- Catches a drone's folded rear arm and keeps it from swinging while the craft is carried.
- Datum: x rearward from the side of a level brace tube, y outward from the craft's centreline.
- Brace: 20 mm tube along y, with cross holes for M4 screws at y 200 and 228.
- Folded arm: an upright 50 mm carbon tube that comes to rest at (131, 283). It swings in from outside along a line 52.5° from x.
- An 18 mm spray stalk stands 76 mm further in on the same line, and so arrives first.
- The arm's 8 mm spray hose passes the holder twice: on that line, 33 mm in from the tube's axis, and beside the stalk, about 23 mm off the line.
- Hold the arm against 20 N outward; let it go by hand below 40 N.
- Must not scuff the carbon. Sun, spray and dust.
- 400 a year, used several times a day.

A snap that works several times a day needs a springy, slippery plastic and long fingers. I cut the holder from 12 mm acetal sheet by laser, so the springs cost no extra pieces. The sheet must be a black, UV-stabilised grade, as plain acetal chalks and cracks in the sun.

The seat has a radius of 25.15 mm and its mouth is 40 mm wide, so each finger opens 5 mm as the tube passes. The fingers are 7 mm thick, and 6 mm slots free them for 82 mm. Each then takes 3 x 2,800 x 343 x 5 / 82³ = 26 N to spread, at a strain of 0.8%. Fingers half as long would strain four times as much. With friction the tube should come out at about 27 N, to be tried on the first ones.

Behind the seat a 22 mm slot takes the stalk. It leaves only 2 mm on each side. Beside the stalk the 8 mm hose reaches 23 + 4 = 27 mm off the line, 16 mm past the slot's edge, where it meets the fingers and the solid web, and the arm can't reach its seat. So I ask the stalk's designer to tie the hose to the stalk's inner side, away from the tube, both above and below the holder; the holder works only with the hose there. It then reaches 76 + 9 + 8 = 93 mm behind the tube's axis, and the slot ends at 96 mm. A slot for the stalk alone would end at 87 mm, 6 mm too soon for the hose. The web reaches back with the slot, so that at least 14 mm of solid stand round its end and the fingers' roots stay stiff. The foot lies along the brace and has two M4 threads, 17 mm deep, in its edge. A three-cornered window opens the web near the foot.

The part in CadQuery (millimetres):

```python
"""Rear arm holder."""

import math
import cadquery as cq

ARM_ANGLE = 37.5  # from the cross axis
HINGE_X = 348
HINGE_Y = 261
TUBE_D = 50
PIN_H = -28
STALK_H = -76
STALK_D = 18
SKID_X = -18
SKID_HALF = 242
BRACE_D = 20
HOLDER_T, HOLDER_SCREW_YS, HOLDER_THREAD, HOLDER_SEAT = 12, (200, 228), 17, TUBE_D / 2 + 0.15
FINGER_W, FINGER_ROOT, FINGER_TIP, FINGER_SLOT, HOLDER_THROAT = 7, -67, 26, 6, 40  # the holders' spring fingers, from the tube's axis; 27 N free the tube
STALK_SLOT_END = -96  # from the tube's axis; the hose on the stalk's inner side reaches -93
PITCH = {3: 0.5, 4: 0.7, 5: 0.8, 6: 1, 8: 1.25}
SIDES = (-1, 1)


def sin(a):
    return math.sin(math.radians(a))


def cos(a):
    return math.cos(math.radians(a))


def drilled(body, plane, places, d, depth):
    return body.cut(cq.Workplane(plane).pushPoints(places).circle(d / 2).extrude(depth))


def tapped(body, plane, places, m, depth):
    """Blind threads, with two pitches of core hole below."""
    body = drilled(body, plane, places, m, depth)
    return drilled(body, plane, places, m - PITCH[m], depth + 2 * PITCH[m])


def on_arm(s, t):
    """The plan position of a point of the rear right arm; t counts toward the centre line."""
    return (HINGE_X + s * sin(ARM_ANGLE) + t * cos(ARM_ANGLE), HINGE_Y + s * cos(ARM_ANGLE) - t * sin(ARM_ANGLE))


def both_sides(half):
    return [*half, *[(x, -y) for x, y in half[::-1] if y]]


LEG_XS = [SKID_X + side * SKID_HALF for side in SIDES]


def fork(end):
    """Where the folded tube lies, from the side of the brace. The fork's x runs along its arm."""
    x, y = on_arm(-PIN_H, 0)
    return cq.Location((x - abs(LEG_XS[end > 0]) - BRACE_D / 2, y, 0), (0, 0, 1), 90 - ARM_ANGLE)


def on_fork(end, x, y):
    return (fork(end).inverse * cq.Location((x, y, 0))).toTuple()[0][:2]


FINGER_BARB = math.sqrt(HOLDER_SEAT**2 - (HOLDER_THROAT / 2) ** 2)


def holder_body(end):
    """A fork for the folded arm and its stalk, about the tube's axis. Two long fingers snap over the tube."""
    near, far, half = HOLDER_SCREW_YS[0] - 14, HOLDER_SCREW_YS[1] + 12, HOLDER_SEAT + FINGER_W
    apex = (fork(end) * cq.Location((STALK_H, 0, 0))).toTuple()[0][0] - STALK_D
    deepest = STALK_SLOT_END + STALK_D / 2 + 2  # the centre of the slot's round end
    base = cq.Workplane("XY", origin=(0, 0, -HOLDER_T / 2))

    outline = [on_fork(end, 0, near), (STALK_SLOT_END - 1, -30), *both_sides([(FINGER_ROOT - 6, -half), (FINGER_TIP, -half)]), on_fork(end, 0, far)]
    seat = base.circle(HOLDER_SEAT).extrude(HOLDER_T)
    throat = (
        base.polyline(both_sides([(0, -HOLDER_THROAT / 2), (FINGER_BARB + 1, -HOLDER_THROAT / 2), (FINGER_TIP + 1, -HOLDER_SEAT - 2)]))
        .close()
        .extrude(HOLDER_T)
    )
    stalk_slot = base.pushPoints([(deepest / 2, 0)]).slot2D(STALK_D + 4 - deepest, STALK_D + 4).extrude(HOLDER_T)
    finger_slots = (
        base.pushPoints([((FINGER_ROOT + FINGER_SLOT / 2) / 2, side * (HOLDER_SEAT - FINGER_SLOT / 2)) for side in SIDES])
        .slot2D(FINGER_SLOT / 2 - FINGER_ROOT, FINGER_SLOT)
        .extrude(HOLDER_T)
    )
    window = (
        base.polyline([on_fork(end, x, y) for x, y in ((7, HOLDER_SCREW_YS[0] + 6), (apex, HOLDER_SCREW_YS[0] + 6), (7, HOLDER_SCREW_YS[1] - 4))])
        .close()
        .extrude(HOLDER_T)
        .edges("|Z")
        .fillet(2)
    )
    return (
        base.polyline(outline)
        .close()
        .extrude(HOLDER_T)
        .cut(seat)
        .cut(throat)
        .cut(stalk_slot)
        .cut(finger_slots)
        .cut(window)
    )


def screw_face(end):
    """The face on the brace; its x runs along the brace and its z into the material."""
    return cq.Plane(fork(end).inverse * cq.Location(cq.Plane.named("YZ")))


end = 1

result = tapped(holder_body(end), screw_face(end), [(y, 0) for y in HOLDER_SCREW_YS], 4, HOLDER_THREAD)
```
